A service desk must be able to change the battery of a floor robot from below. This part closes the battery's well. Positions are from the well's centre, heights from the robot's underside, which runs 10 mm above the floor.

- Well mouth: 73 × 39.5 mm, corners 3 mm. Round it is a land 1.4 mm wide at height 2 mm; the floor of the chassis is recessed to suit the hatch.
- Two 2.6 × 8 thread-forming screws, 46 mm to either side on the long axis. Their bosses start at height 4.5 mm. Heads are 4.9 mm across and 2.2 high.
- The pack, 190 g, lies on a foam pad of 60 × 30 × 2 mm that is glued to the hatch; the pack's underside is at 3.4 mm.
- Jolts reach ten times the pack's weight.
- Nothing may stand below the underside, where sills and rug edges pass.
- 100,000 a year.

With only two screws, the hatch is a beam 92 mm long that carries the pack. I mould it as a flat ABS plate, 2 mm thick, so it lies flush and its inner face meets the land, and stiffen it with two ribs.

A jolt puts 19 N on it. Taken at the middle that is 437 N·mm; over a plain section of 42 × 2 mm it gives 16 MPa, which ABS stands. But with a modulus of 2,200 MPa, and ears that are free to tilt, the same jolt bows a plain plate up to 5 mm below the underside, where nothing may stand. So two ribs stand on the inner face, 1.2 mm thick, 4.5 high and 66 long, each 0.65 mm inside a long side of the well's mouth. They clear the pack's edges, which are rounded to 9.3 mm, by 1.2 mm. They make the plate's section five times as stiff, and bear 16 MPa at their tips. The ears and the plate's ends stay thin, so the hardest jolt still bows the hatch 1.2 mm below the underside. That is a miss: no plate on two screws keeps quite still under the pack, so whether this short dip may stay is the lead engineer's choice. The squeezed foam also bows the plate; how far is to be tested.

The plate laps the well's mouth by 1.2 mm all round, and an ear 9 mm wide runs out to each screw. A head 2.2 mm high can't sink into a 2 mm plate, so each ear rises into a cup 8.8 mm across that reaches the boss at 4.5 mm. Inside it a recess, 5.5 mm across and 2.5 deep, takes the head 0.3 mm below the surface and leaves 2 mm under it to clamp. The cups also locate the hatch.

The part in CadQuery (millimetres):

```python
"""Battery hatch, as it lies in the robot: z = 0 is the ground, 10 mm below the robot's underside, and the well's centre is at BATTERY_AT."""

import cadquery as cq

SIDES = (1, -1)
WALL = 2
DRAFT = 1
CLEAR_D = 3
HEAD_ROOM_D = 5.8
UNDER, FLOOR = 10, 12  # the chassis floor
BATTERY_AT = (-12, 70)
BATTERY_L = 70
BATTERY_W = 37.5
HATCH_SCREWS = [(s * 46, 0) for s in SIDES]  # from the well's centre
SEAT_Z = 14.5  # where the hatch's cups seat on the bosses
RIB_T, RIB_H, RIB_L, RIB_GAP = 1.2, 4.5, 66, 0.65  # the ribs' thickness, height and length, and their gap to the well's long sides

WELL_L = BATTERY_L + 3
WELL_W = BATTERY_W + 2


def level(z):
    """A workplane at height z, with its origin at the well's centre."""
    return cq.Workplane("XY", origin=(*BATTERY_AT, z))


plate = (
    level(UNDER)
    .rect(WELL_L + 2 * 1.2, WELL_W + 2 * 1.2)
    .extrude(FLOOR - UNDER)
    .edges("|Z")
    .fillet(3 + 1.2)
)

# An ear out to each of the screws
ears = (
    level(UNDER)
    .pushPoints([(s * (46 - 9 / 2), 0) for s in SIDES])
    .slot2D(9 + 2 * 4.5, 2 * 4.5)
    .extrude(FLOOR - UNDER)
)

cups = level(FLOOR).pushPoints(HATCH_SCREWS).circle(8.8 / 2).extrude(SEAT_Z - FLOOR)

# Two ribs on the inner face, under the pack's round edges; they keep a jolt from bowing the plate far down.
ribs = (
    level(FLOOR)
    .pushPoints([(0, s * (WELL_W / 2 - RIB_GAP - RIB_T / 2)) for s in SIDES])
    .rect(RIB_L, RIB_T)
    .extrude(RIB_H, taper=DRAFT)
)

cover = (
    plate.union(ears)
    .union(cups)
    .union(ribs)
    .faces("<Z")
    .workplane(origin=(*BATTERY_AT, UNDER))
    .pushPoints(HATCH_SCREWS)
    .cboreHole(CLEAR_D, HEAD_ROOM_D - 0.3, SEAT_Z - WALL - UNDER)
)

result = cover
```
